A servo motor's rotor core, 42 mm long, is a stack of 84 sheets, so we need 4.2 million a year. The sheet carries flux between eight magnet poles and passes 3.8 N m to the shaft.

Measured from the axis:
- Shaft seat: 16.03 diameter.
- Magnets: 8.6 wide, 2.9 thick in the middle, flat underneath; eight round the core in each of two rows, 21 long. The second row must stand 7.5° round from the first, to smooth the torque.
- A 0.15 binding goes over the magnets. The stator's bore is 30, and at least 0.4 must stay free between them.
- End rings, 28.4 across, close the stack.

The rotor turns at up to 6,000 r/min. Magnets are bonded by hand or machine and must find their places without a gauge.

At 4.2 million a year this is progressive-die work, in 0.5 mm M400-50A. The bore is shaved to 16, because a plain pierced edge grips a press-fit shaft unevenly.

Eight flats stand 11.5 from the axis. With magnet and binding that makes 14.55, and 0.45 stays free to the stator. Between the flats, small nibs reach out to radius 12.9 and leave each magnet 8.7 of width, so it finds its own place.

The 7.5° step comes from two 1.5 jig holes at radius 10.2, set at 18.75° from a flat's middle instead of midway between two flats at 22.5°. A sheet turned over on the same pins then has its flats 7.5° away from the others. Half the stack goes on one way up and half the other, and one die makes both. The holes leave about 1.1 mm of steel to the flats.

The part in build123d (millimetres):

```python
"""Rotor lamination."""

from math import cos, radians, sin
from build123d import *

SLOTS, POLES = 12, 8
SHEET = 0.5
CORE_FLAT = 11.5
CORE_NIB_R = 12.9
CORE_BORE = 16
MAGNET_W = 8.6
MAGNET_T = 2.9
MAGNET_PLAY = 0.1
SKEW = 360 / (2 * SLOTS) / 2  # the two rows of magnets stand half a cogging period apart, which leaves 1.5 % of the rated torque
JIG_HOLE_D, JIG_HOLE_R, JIG_HOLE_ANGLE = 1.5, 10.2, 180 / POLES - SKEW / 2  # sheets that are turned over on the jig's pins stand at the skew


def polar(r, angle):
    return r * cos(radians(angle)), r * sin(radians(angle))


JIG_HOLES = [polar(JIG_HOLE_R, JIG_HOLE_ANGLE + turn) for turn in (0, 180)]

with BuildPart() as part:
    with BuildSketch():
        Circle(CORE_NIB_R)
        with PolarLocations(CORE_FLAT, POLES):  # the nibs between the flats space the magnets
            Rectangle(MAGNET_T, MAGNET_W + MAGNET_PLAY, align=(Align.MIN, Align.CENTER), mode=Mode.SUBTRACT)
        Circle(CORE_BORE / 2, mode=Mode.SUBTRACT)
        with Locations(*JIG_HOLES):
            Circle(JIG_HOLE_D / 2, mode=Mode.SUBTRACT)
    extrude(amount=SHEET)

result = part.part
```
